In a drone's camera mount, this part joins a small motor's turning bell to the arm below it, and shields the motor from sand. The bell is 26 mm across; its lower face has two M2 threads 18 mm apart, in line with the arm, and a hollow 4 mm shaft end that stands out 2 mm. A fixed case begins 16 mm above that face. Round the bell, in that space, lies a loose stop ring, 27 mm inside, 31.2 mm outside and 15.5 mm high. Its lowest 2.5 mm is cut away but for one tab, which must be caught by a 2 mm pin that stands 2 mm up from this part's floor, 14.5 mm from the axis on the arm's side. The arm is a bar 13 mm wide, screwed through this part into the bell. A 2 mm flat lead comes down the shaft and has to get out past the bar. The load is 0.2 kg, doubled in a landing; 40 a year.

Everything but the lead is round about one axis, so I turn the cup from aluminium bar and mill only its groove. It is 35 mm outside and 32 mm inside, which gives the stop ring 0.4 mm of room all round and leaves a 1.5 mm wall. The rim ends 0.5 mm below the fixed case, so nothing rubs. The wall stops the sand that is blown straight at the motor, but much beach sand is finer than the gap and some will get in, so the cup has to be cleaned out whenever the arm is off.

The floor is 5.5 mm thick. Its 4.1 mm centre hole fits over the shaft's end, which fills the upper 2 mm. That leaves depth for a groove in the underside, 2.5 mm wide and deep, where the lead turns outward. The groove runs 28 degrees off the bar's line. It misses the screw there, and comes clear of the bar's edge before it reaches the rim.

Two 2.2 mm holes pass the screws, so arm, cup and bell clamp metal to metal. A 2.05 mm hole takes the stop pin, bonded in.

CAD program (build123d, mm):

```python
"""Pan cup. Its origin is on the axis, in the face on the arm; the bell's face is at z = 5.5, and the arm leads away toward -x."""

from build123d import *

LEAD = 0.3  # lead-in chamfer of bores and shaft ends
BOND = 0.05  # play of a bonded seat
CLEAR = {2: 2.2, 2.5: 2.7, 3: 3.4}  # clearance holes by thread
PIN_SEAT = 2 + BOND  # for a bonded 2 mm dowel
SMALL_H = 16
SMALL_SCREW_X = 9
PAN_PIN_R = 14.5
PAN_D = 35
PAN_FLOOR = 5.5
GROOVE_W, GROOVE_DEPTH, GROOVE_ANGLE, HUB_BORE = 2.5, 2.5, 208, 4.1  # the lead's way out of a hub
PAN_CUP = [(HUB_BORE / 2, 0), (PAN_D / 2, 0), (PAN_D / 2, PAN_FLOOR + SMALL_H - 0.5, LEAD), (16, PAN_FLOOR + SMALL_H - 0.5, LEAD), (16, PAN_FLOOR),
           (HUB_BORE / 2, PAN_FLOOR)]
CUT = Mode.SUBTRACT
SMALL_HOLES = [(SMALL_SCREW_X, 0), (-SMALL_SCREW_X, 0)]


def chamfered(profile):
    """The corners of a profile, with each chamfer as two points."""
    points = []
    for before, here, after in zip([profile[-1], *profile], profile, [*profile[1:], profile[0]]):
        corner = Vector(*here[:2])
        ends = [corner + (Vector(*p[:2]) - corner).normalized() * here[2] for p in (before, after)] if len(here) > 2 else [corner]
        points += [(p.X, p.Y) for p in ends]
    return points


def half_section(profile):
    """The sketch that is revolved about z."""
    with BuildSketch(Plane.XZ) as sketch:
        Polygon(*chamfered(profile), align=None)
    return sketch.sketch


def circles(places, d, plane=Plane.XY):
    with BuildSketch(plane) as sketch:
        with Locations(*places):
            Circle(d / 2)
    return sketch.sketch


def grooved_hub(profile, floor):
    """A hub between a bell and an arm; the lead leaves by a groove in the face on the arm."""
    with BuildPart() as hub:
        revolve(half_section(profile), Axis.Z)
        extrude(circles(SMALL_HOLES, CLEAR[2]), floor, mode=CUT)
        with Locations(Rot(0, 0, GROOVE_ANGLE)):
            Box(PAN_D, GROOVE_W, GROOVE_DEPTH, align=(Align.MIN, Align.CENTER, Align.MIN), mode=CUT)
    return hub.part


with BuildPart() as cup:
    add(grooved_hub(PAN_CUP, PAN_FLOOR))
    extrude(circles([(-PAN_PIN_R, 0)], PIN_SEAT), PAN_FLOOR, mode=CUT)

result = cup.part
```
